In the fuel bay of a petrol-driven drone, one frame surrounds the tank, holds up the rear landing leg and stiffens the shell under the wing. Datum: the aircraft's middle and the plane where upper and lower shell meet.

- Shells, inside: 120.5 mm to each side, 148.8 mm down, 84 mm up. A rail 4 mm thick backs each seam, from 7 mm below it to 5 above.
- The tank, 196 wide and 183 high with 25 mm corners, stands on the floor (top face 128 mm down, 152 wide, 3 thick) and must slide out through the frame. Foam pads fill the sides.
- Hoses pass over the tank within ±30 mm, up to 65 mm above the datum.
- Cable bundles 10 mm thick run at ±110 mm, 30 mm down.
- The leg's plate, 6 mm thick and centred 139.5 mm down, enters by 5.8 mm with 28 mm tenons at ±40 mm.
- One foot landing alone: 240 N up and 81 N m about the length axis.
- Petrol vapour and drips. Yearly need: 100.

Everything here is a flat outline, so laser-cut plywood is the cheapest answer, painted to keep petrol and water out. The leg sets the thickness. Its tenons push with 81/0.08 + 120 = 1,130 N, and on 28 × 5.8 mm that is 7 MPa. I take 9 mm, so the tenons stop inside the wood and the sill beneath the floor is stiff.

The opening is 202 × 186 mm with 25 mm corners: 3 mm a side for the foam, and 2 mm over the tank. A window 70 mm wide rises from its top edge to 73 mm for the hoses, which leaves about 11 mm of wood under the upper shell. The ring stays closed.

Notches let the seam rails run through. The cable holes are 11 mm and leave only about 3 mm of wood on each side. That is the frame's thinnest place, well above the tenons, and I would watch it in the load test.

The part in OpenSCAD (millimetres):

```openscad
/* Rear frame, drawn flat: x runs across the aircraft from its middle, y up from the plane where the shells meet, z aft through the thickness.

In the functions that describe the shells, y runs to the nose and z up. */

$fn = 96;

WING_Z = 470;  // chord plane above the ground
POD_Z = 380;  // the fuselage's widest line and parting
SEAM = 0.075;  // half the bond line between two half shells
BOND = 0.08;  // bond line round ribs, frames and blocks
DRAFT_ANGLE = 3;
DRAFT = tan(DRAFT_ANGLE);
EDGE = 0.75;  // half the trailing edge's thickness, where the skins are bonded together
WING_LOWER = [0.04, 0.15, 0.28];  // height, crest, start of the straight flank, in chords
ROOT_CHORD = 400;
WEB = 6;
POD_WALL = 1.3;
FIREWALL_Y = -422;
POD_PLAN = [[FIREWALL_Y, 119], [-200, 126], [0, 126]];  // y, half width
HULL_DEPTH = 150;
HULL_FULLNESS = 7;
SADDLE_FULLNESS = 12;
SADDLE_ROWS = [[FIREWALL_Y, 1], [-200, 7], [0, 9]];  // y, tuck
TUCK_H = 70;
HEAVY_FRAME = 9;
GEAR_BAY = 61;
RING_Y = FIREWALL_Y + WEB;  // the bonded ring that the firewall is screwed to; the tank slides out through it
REAR_FRAME_Y = RING_Y + WEB + GEAR_BAY;
HARNESS_WINDOW = [66, 16];
OPENING = [202, 186];
SEAM_RAIL = [4, 12];
SEAM_RAIL_LOW = 7;
FLOOR_Z = -128;
FLOOR_HALF = 76;
SHELF = 3;
TANK_H = 183;
TANK_R = 25;
GEAR_PLATE_T = 6;
GEAR_TENON = [40, 28];
GEAR_PLATE_Z = POD_WALL + 0.25;
LANE = [110, -30, 11];
SIDES = [-1, 1];

HULL = -1;
SADDLE = 1;
HULL_POINTS = 24;
SADDLE_POINTS = 40;
CURVE_STEPS = 16;  // facets from one point of a curve to the next
eps = 0.01;


// The value at y, on a smooth curve from the first row to the second that heads for the third.
function blend(rows, y) =
    let (step = rows[1][0] - rows[0][0],
         t = (y - rows[0][0]) / step,
         a = (rows[1][1] - rows[0][1]) / step,
         b = (rows[2][1] - rows[1][1]) / (rows[2][0] - rows[1][0]),
         leave = a * b > 0 ? 2 * a * b / (a + b) : 0)
    (1 + 2 * t) * pow(1 - t, 2) * rows[0][1] + t * pow(1 - t, 2) * step * a
    + t * t * (3 - 2 * t) * rows[1][1] + t * t * (t - 1) * step * leave;

// Slope at a of the cubic through four evenly spaced points.
function end_slope(a, b, c, d) = (-11 * a + 18 * b - 9 * c + 2 * d) / 6;

// Slopes of the cubic spline at its points, from the i-th to the last.
function slopes(p, i, c, d) =
    let (n = len(p) - 1)
    i == n ? [-end_slope(p[n], p[n - 1], p[n - 2], p[n - 3])] :
    let (k = 1 / (4 - c),
         e = k * (3 * (p[i + 1] - p[i - 1]) - d),
         rest = slopes(p, i + 1, k, e))
    concat([e - k * rest[0]], rest);

// A smooth curve through the points, without its last point.
function curve(p) =
    let (first = end_slope(p[0], p[1], p[2], p[3]),
         v = concat([first], slopes(p, 1, 0, first)))
    [for (i = [0 : len(p) - 2], j = [0 : CURVE_STEPS - 1])
        let (t = j / CURVE_STEPS)
        (1 + 2 * t) * pow(1 - t, 2) * p[i] + t * pow(1 - t, 2) * v[i]
        + t * t * (3 - 2 * t) * p[i + 1] + t * t * (t - 1) * v[i + 1]];

// Height above the ground of what lies close under the centre wing, along its straight flank.
function under_wing(y) =
    let (top = WING_LOWER[0] * ROOT_CHORD)
    WING_Z - 1 - SEAM - EDGE
    - 2 * top / (2 - WING_LOWER[2] - WING_LOWER[1]) * (1 + y / ROOT_CHORD);

// Half width, height, fullness and tuck of a shell's outside.
function sizes(shell, y) =
    shell == HULL
        ? [blend(POD_PLAN, y), HULL_DEPTH, HULL_FULLNESS, 0]
        : [blend(POD_PLAN, y), under_wing(y) - POD_Z, SADDLE_FULLNESS, blend(SADDLE_ROWS, y)];

function span(a, b) = 2 / norm([1 / a, 1 / b]);

// The sizes of the section that lies inset under the outside, in the corners too.
function inside(shell, y, inset) =
    let (s = sizes(shell, y),
         half = s[0], high = s[1], full = s[2], tuck = s[3],
         angles = [-90 : 7.5 : 90],
         w = min([for (a = angles) sizes(shell, y + inset * sin(a))[0] - inset * cos(a)]),
         h = min([for (a = angles) sizes(shell, y + inset * sin(a))[1] - inset * cos(a)]),
         corner = (pow(2, -1 / full) * span(half - tuck, high) - min(half - w, high - h))
                  / span(w - tuck, h),
         fuller = -ln(2) / ln(min(max(corner, 0.5), 0.99)))
    [w, h, min(max(fuller, 2), 1.3 * full), tuck];

// The sizes of the section that fits all the way from y to y + length.
function fitting(shell, y, inset, length) =
    let (a = inside(shell, y, inset), b = inside(shell, y + length, inset))
    [min(a[0], b[0]), min(a[1], b[1]), min(a[2], b[2]), max(a[3], b[3])];

// Points of a half section, anticlockwise from rim to rim.
function arch(shell, section, rim) =
    let (n = shell == HULL ? HULL_POINTS : SADDLE_POINTS,
         half = section[0], high = section[1], full = section[2], tuck = section[3])
    [for (k = [0 : n])
        k == 0 ? [shell * rim, 0] :
        k == n ? [-shell * rim, 0] :
        let (a = 180 * k / n + (shell == HULL ? 180 : 0),
             r = pow(pow(abs(cos(a)), full) + pow(abs(sin(a)), full), -1 / full),
             z = high * r * abs(sin(a)),
             t = min(z / TUCK_H, 1))
        [(half - tuck * t * t * (3 - 2 * t) - DRAFT * z) * r * cos(a), shell * (z + SEAM)]];

// The largest flat outline that fits inside the shells from y to y + length.
module lining(y, length) {
    top = fitting(SADDLE, y, POD_WALL + BOND, length);
    bottom = fitting(HULL, y, POD_WALL + BOND, length);
    rim = min(top[0], bottom[0]);
    polygon(concat(curve(arch(SADDLE, top, rim)), curve(arch(HULL, bottom, rim))));
}

// The seam rail's outer face; thickened epoxy fills the shells' draft.
function rail_x(y) =
    let (s = inside(HULL, y, POD_WALL + BOND), z = SEAM_RAIL_LOW + 0.6)
    (s[0] - DRAFT * z) * pow(1 - pow(z / s[1], s[2]), 1 / s[2]);

module rounded_rectangle(size, r) {
    offset(r = r)
        square([size[0] - 2 * r, size[1] - 2 * r], center = true);
}

// A whole frame, notched for the seam rails.
module pod_outline(y, thickness) {
    rim = min(rail_x(y), rail_x(y + thickness));
    difference() {
        lining(y, thickness);
        for (s = SIDES) {
            translate([s * rim, SEAM_RAIL[1] / 2 - SEAM_RAIL_LOW])
                square([2 * SEAM_RAIL[0] + 0.2, SEAM_RAIL[1] + 0.2], center = true);
            translate([s * LANE[0], LANE[1]])
                circle(d = LANE[2]);
        }
    }
}

// For the floor and the tank.
module frame_opening(width, corner) {
    translate([0, FLOOR_Z - 1 + OPENING[1] / 2])
        rounded_rectangle([width, OPENING[1]], corner);
    translate([0, FLOOR_Z - SHELF / 2 + 0.5])
        square([2 * FLOOR_HALF + 0.3, SHELF + 1.1], center = true);
}

module tank_opening(width) {
    frame_opening(width, TANK_R);
    translate([0, FLOOR_Z + TANK_H])
        rounded_rectangle([HARNESS_WINDOW[0] + 4, 36], 6);  // for the hoses
}

module gear_mortises() {
    for (s = SIDES)
        translate([s * GEAR_TENON[0], GEAR_PLATE_Z + 1.5 * GEAR_PLATE_T + 0.05 - HULL_DEPTH - SEAM])
            square([GEAR_TENON[1] + 0.1, GEAR_PLATE_T + 0.4], center = true);  // as narrow as the laser cuts this plywood; thickened epoxy fills it
}

linear_extrude(height = HEAVY_FRAME)
    difference() {
        pod_outline(REAR_FRAME_Y, HEAVY_FRAME);
        tank_opening(OPENING[0]);
        gear_mortises();
    }
```
